- Threaded socket, welded to a sheet steel oil tank, for a screw-in hose fitting.
- One sits under the tank's 3 mm floor, the other on its 2 mm roof, each over a 34 mm hole.
- Fittings: M36 x 2, thread 16 long, sealed by an O-ring on the socket's end face.
- The lower one passes through a 64 mm hole in a 4 mm deck on which the tank rests. The fitting's hexagon, 50 across flats, must turn below that deck.
- Load: a brass cock of 0.8 kg with a 42 mm hose, shaken by a tracked vehicle. Oil at nearly no pressure.
- Two on each machine, 300 a year.

The tank's sheet is too thin for a thread, so the socket supplies the depth. It is a plain ring turned from S235 tube, which welds to the tank's mild steel, and is threaded M36 x 2 right through.

It is 20 long. The fitting's thread takes 16, and the last 4 keep its end off the sheet and the weld. Under the floor, 16 mm then stands out below the deck, and the hexagon turns freely.

The outside is 46. That leaves 5 mm of wall outside the thread, a flat face for the O-ring, and a 6 mm lap on the sheet around the 34 mm hole. In the deck's opening it has 9 mm all round for the weld. The outer edges are broken by 0.5.

CAD program (build123d, mm):

```python
"""Hose stub."""

from build123d import *

STUB_L = 20
FILLER = (36, 2)
SOCKET_D = 46


def half_section(*corners):
    """The sketch of a round piece, from (diameter, z) corners; a third number chamfers that corner."""
    with BuildSketch(Plane.XZ) as shape:
        Polygon(*[(c[0] / 2, c[1]) for c in corners], align=None)
        for c in corners:
            if len(c) > 2:
                chamfer(shape.vertices().sort_by_distance((c[0] / 2, c[1], 0))[0], c[2])
    return shape.sketch


bore = FILLER[0]
length = STUB_L

with BuildPart() as p:
    revolve(half_section((bore, 0), (SOCKET_D, 0, 0.5), (SOCKET_D, length, 0.5), (bore, length)), Axis.Z)

result = p.part
```
